The drone's motors are open outrunners that hover at about 3 kW each and need air drawn up through their windings. Make the turning rotor do it.

Datum: the rotor's axis and the flat top of the motor's bell, 142 mm in diameter. The bell has openings between radius 30 and 60 mm. The propeller hub's underside lies 9 mm above the bell. Between them stand:
- four bosses, 10 mm in diameter, at (±13, ±15) mm
- the shaft's 22 mm pilot in the middle, on a boss of the bell about 25 mm in diameter and 6 mm high
- two bosses of the hub, 14.5 mm in diameter, at (±45, 0), which reach down to 2.5 mm above the bell

Speed is up to 3,400 rpm. Two motors of each machine turn one way and two the other, and one part must serve all. Rain and spray fall from above. Volume: 8,000 a year.

A radial fan fits in 9 mm of height: air rises through the bell's openings and is thrown outward. Because the motors turn both ways, its 24 vanes are straight and radial. They run from radius 42 to 78 mm, except the four beside the hub's bosses, which start at about 50 mm. At 3,400 rpm their tips move at 28 m/s.

The roof is a shallow dome, 162 mm across and about 1.8 mm thick, wider than the bell so that it sheds rain. Its rim turns down to 4 mm above the bell's top, which shields the openings and leaves a slot for the air.

It needs no screws. The vanes stand on the bell and the hub closes over the roof, so it is trapped. Four 10.4 mm holes fit over the bosses and drive it round. Larger holes clear the pilot and the hub's bosses.

Thin vanes in this number call for moulding, and glass-filled nylon bears the motor's heat. The airflow is to be tested.

CAD program (CadQuery, mm):

```python
"""Cooling cover. A radial fan on the bell: it draws air up through the windings. Z runs up the rotor's axis, and the bell's top lies at Z = 43."""

import cadquery as cq

BELL_TOP = 43
COVER_D = 162
VANES = 24
HUB_Z = (52, 66)
HUB_BOSS_D = 14.5
HUB_BOLTS = [(x, y) for x in (-13, 13) for y in (-15, 15)]
BLADE_PIVOT = 45
PIVOTS = [(-BLADE_PIVOT, 0), (BLADE_PIVOT, 0)]

r, top = COVER_D / 2, HUB_Z[0]

profile = (
    cq.Sketch()
    .polygon([
        (12, top), (57, top), (r - 0.07, top - 2), (r, top - 5), (r - 2, top - 5),
        (r - 2.2, top - 3.9), (57, top - 1.8), (12, top - 1.8), (12, top),
    ])
    .vertices(cq.selectors.BoxSelector((56, top - 3, -1), (58, top + 1, 1)))
    .fillet(100)
    .reset()
    .vertices(cq.selectors.NearestToPointSelector((r - 0.07, top - 2, 0)))
    .fillet(1)
    .reset()
)
cover = cq.Workplane("XZ").placeSketch(profile).revolve(360, (0, 0, 0), (0, 1, 0))

# The vanes hang from the cover and narrow toward the bell.
vanes = (
    cq.Workplane(cq.Plane((0, 0, top - 1.7), (1, 0, 0), (0, 0, -1)))
    .polarArray((42 + r - 3) / 2, 7.5, 360, VANES)
    .rect(r - 3 - 42, 1.4)
    .extrude(top - 1.7 - BELL_TOP, taper=1)
)
bolt_holes = cq.Workplane("XY", origin=(0, 0, top - 3)).pushPoints(HUB_BOLTS).circle(10.4 / 2).extrude(4)
pivot_holes = (
    cq.Workplane("XY", origin=(0, 0, BELL_TOP - 1))
    .pushPoints(PIVOTS)
    .circle((HUB_BOSS_D + 1.2) / 2)
    .extrude(top + 1 - (BELL_TOP - 1), taper=1)
)

result = cover.union(vanes).cut(bolt_holes).cut(pivot_holes)
```
